- Left half of the barrel of a toy dart gun. Datum: the barrel's axis at the butt; distances run toward the muzzle, in mm.
- Dart: 4.4 across. Loaded, its tail is at 18.6; its wider nose stays outside from 106 on. A child pushes it in from the muzzle.
- Spring: 5.8 across, seated at 12.8, up to 5 N. It pushes a cup 7.7 across and 4.4 long, whose face must stop at 24.5 so that it never leaves the gun.
- Trigger: a plate 7.4 wide and 2 thick at 27. It slides up and down across the axis by 1.3.
- Gun body: closes round the barrel from 14 to 60 with an 11.2 bore, and must not slide along it. Each side has a window 10 high, from 51 to the body's front end, in which a cheek of the barrel shows with 0.12 to spare all round.
- The right half mirrors this one. A screw comes through it at 8.6.
- 100,000 a year, no adjusting.

Split along the axis, the barrel can carry all its inner walls as plain ribs, and spring, cup and trigger are laid in before it closes. It is moulded in ABS.

Where the gun body closes round it, the barrel is 11 across with a bore of 8, so the wall is 1.5. Shoulders at 13.9 and 60.1 trap the body lengthwise. The body keeps the halves together only loosely, and the one screw closes the butt. The front 45 mm has no screw of its own. At the body's front end the windows cut away the sides of its bore, and only the top and bottom of it still catch the halves. With no other hold, each could move out by about 0.5 there, which would let them gape by about 1.8 at the muzzle, and a child's fingernail could pry them further. The outer wall's joint is therefore solvent cemented from 60 to 105, above and below, where the wall is at least 1.5 thick. The inner ribs and the edge of the muzzle's hole stay dry, to keep cement out of the dart's way. The round spigot at the butt doesn't keep the halves from swinging out of line, so they are pressed together in a nest that lines them up until the cement has set. Only then does the gun body go on, so that it can't stick to them. After that the barrel can't be opened again.

A rib ending at 13.3 seats the spring. The next starts at 24.6 and stops the cup, since its hole is only 4.9 across. The trigger runs in a slot 2.34 wide in that same rib, which supports it on both sides.

A dart pushed in from the muzzle could catch on a bare rib. Six more guides, 11 apart, therefore have funnels toward the muzzle and lead its tail to the trigger.

The part in CadQuery (millimetres):

```python
"""Barrel left."""

import math
import cadquery as cq

WALL = 1.5
BOSS_DRAFT = 0.7
CONE = 1.5
PILOT_D = 1.7
PILOT_BOSS_D, PILOT_DEPTH, SPIGOT_D, SPIGOT = 4.4, 5.6, 3.8, 1.0
BARREL = [(0, 5.8), (1.2, 7), (4, 7), (4.3, 6.6), (4.9, 6.6), (5.2, 7), (13.9, 7), (13.9, 5.5), (60.1, 5.5), (60.1, 9), (74, 9), (74.4, 9.5), (81.5, 9.5), (85, 7.7), (101.5, 7.7),
          (102.8, 5.8), (105, 5.6)]
BARREL_BORE = [(1.5, 5.2), (6, 5.2), (12.4, 5.2), (12.4, 4), (61.6, 4), (61.6, 7.5), (81, 7.5), (84.4, 6.1), (100.6, 6.1), (102.4, 4)]
BARREL_RIB = [(60.4, 7), (60.4, 11.4), (63, 12.2), (64.4, 12.2), (65, 11.4), (65.6, 12.2), (67.4, 12.2), (68, 11.4), (68.6, 12.2), (72, 12.2), (75, 10.6), (77, 7)]
BARREL_CHEEK, CHEEK_D = [(51, -4.3), (52.4, 0), (56.4, 4.9), (62, 4.9), (62, -4.9), (53, -4.9)], 16.4  # where the barrel shows through the receiver
BUTT_SCREW = (8.6, 0)
DART_GUIDES, PLUNGER_ROOM, PLUNGER = (39, 50, 61, 72, 83, 94), (13.4, 24.5), (7.7, 6.1, 4.4, 1.2)  # the plunger's diameter, bore, length and floor
DART_SPRING_Y = 12.8
TRIGGER_Y = 27
DART_D = 4.4


def rectangle(u0, u1, w0, w1):
    return [(u0, w0), (u1, w0), (u1, w1), (u0, w1)]


def inset(outline, by):
    """The outline with each side moved in."""
    corners = [cq.Vector(*p) for p in outline]
    turn = math.copysign(1, sum(a.cross(b).z for a, b in zip(corners, corners[1:] + corners[:1])))
    normals = [cq.Vector(0, 0, turn).cross(b - a).normalized() for a, b in zip(corners, corners[1:] + corners[:1])]
    moved = [p + (m + n) * (by / (1 + m.dot(n))) for p, m, n in zip(corners, normals[-1:] + normals, normals)]
    return [(p.x, p.y) for p in moved]


def prism(outline, root, tip, draft):
    """A block along x that has the outline at its tip and widens by the draft toward its root."""
    base = inset(outline, -abs(tip - root) * math.tan(math.radians(draft)))
    return (
        cq.Workplane("YZ", origin=(root, 0, 0))
        .polyline(base).close()
        .workplane(offset=tip - root)
        .polyline(outline).close()
        .loft(ruled=True)
    )


def pin(at, d, root, tip, draft):
    """A round boss or core pin along x, of diameter d at its tip."""
    length = abs(tip - root)
    return cq.Solid.makeCone(d / 2 + length * math.tan(math.radians(draft)), d / 2, length,
                             cq.Vector(root, *at), cq.Vector(tip - root, 0, 0))


def turned(profile, draft=0.0):
    """A body of revolution about y from (height, radius) points. With draft its shoulders are slightly conical, for a parting along the axis."""
    points = [(profile[0][0], 0)] * bool(profile[0][1]) + list(profile) + [(profile[-1][0], 0)] * bool(profile[-1][1])
    slope = math.tan(math.radians(draft))
    points = [(h + slope * (max(r - a[1], 0) * (a[0] == h) - max(r - b[1], 0) * (b[0] == h)), r) for a, (h, r), b in zip(points[:1] + points, points, points[1:] + points[-1:])]
    return cq.Workplane("YZ").polyline(points).close().revolve(360, (0, 0, 0), (1, 0, 0))


def wall(rear, front):
    return prism(rectangle(rear, front, -10, 10), -10, 1, BOSS_DRAFT)


def guide(rear, front):
    """A wall whose hole is a funnel toward the muzzle."""
    radius = DART_D / 2 + 0.25
    return wall(rear, front).cut(turned([(rear - 1, radius), (front - 1, radius), (front + 0.3, radius + 1.3)]))


def cheek(by):
    cylinder = cq.Workplane("XZ", origin=(0, 45, 0)).circle(CHEEK_D / 2 - by).extrude(-20)
    return prism(inset(BARREL_CHEEK, by), 0, -9, BOSS_DRAFT).intersect(cylinder)


rear, front = PLUNGER_ROOM
spring_seat = cq.Workplane("XZ", origin=(0, DART_SPRING_Y, 0)).circle(PLUNGER[1] / 2).extrude(DART_SPRING_Y - rear - 1)
walls = [wall(10, rear - 0.1).cut(spring_seat),  # the spring's seat
         guide(front + 0.1, TRIGGER_Y + 3.2), *(guide(y, y + 1.4) for y in DART_GUIDES)]  # the first shuts the plunger in

barrel = (
    turned(BARREL, CONE)  # the outer wall's joint is cemented from y = 60 to the muzzle
    .union(cq.Workplane("YZ").polyline(BARREL_RIB).close().extrude(2, both=True))
    .union(cq.Workplane("YZ").polyline([(60.4, -7), (60.4, -11.4), (69, -11.4), (72, -7)]).close().extrude(2, both=True))
    .union(cheek(0))
    .intersect(cq.Workplane("YZ").rect(300, 60).extrude(-30))
)

barrel = barrel.cut(cq.Workplane("YZ", origin=(-7.1, 91.5, 0)).rect(9, 2).extrude(-2.9))
for z in (-3.6, 0, 3.6):
    floor = math.sqrt(9.5 ** 2 - z * z) - 0.7
    barrel = barrel.cut(cq.Workplane("YZ", origin=(-floor, 78, z)).rect(4.8, 1.6).extrude(floor - 12))

bore = turned(BARREL_BORE, CONE).union(cheek(WALL))
bore = bore.cut(pin(BUTT_SCREW, PILOT_BOSS_D, -45, 2, BOSS_DRAFT))  # a boss from the wall to the parting
for w in walls:
    bore = bore.cut(w)
barrel = barrel.cut(bore)

# barrel openings
radius, muzzle = DART_D / 2 + 0.2, BARREL[-1][0]
barrel = barrel.cut(turned([(100, radius), (muzzle - 0.8, radius), (muzzle + 0.1, radius + 0.9), (muzzle + 0.4, 0)]))
barrel = barrel.cut(prism(rectangle(TRIGGER_Y - 1.17, TRIGGER_Y + 1.17, -8, 8), -3.9, 0, -BOSS_DRAFT))

spigot = (
    cq.Workplane("YZ", origin=(-0.5, *BUTT_SCREW))
    .circle(SPIGOT_D / 2)
    .extrude(0.5 + SPIGOT)
    .faces(">X")
    .chamfer(0.3)
)
# The hole in which a screw cuts its thread.
pilot = pin(BUTT_SCREW, PILOT_D, 1.2, -PILOT_DEPTH, BOSS_DRAFT)
barrel = barrel.union(spigot).cut(pilot)

result = barrel
```
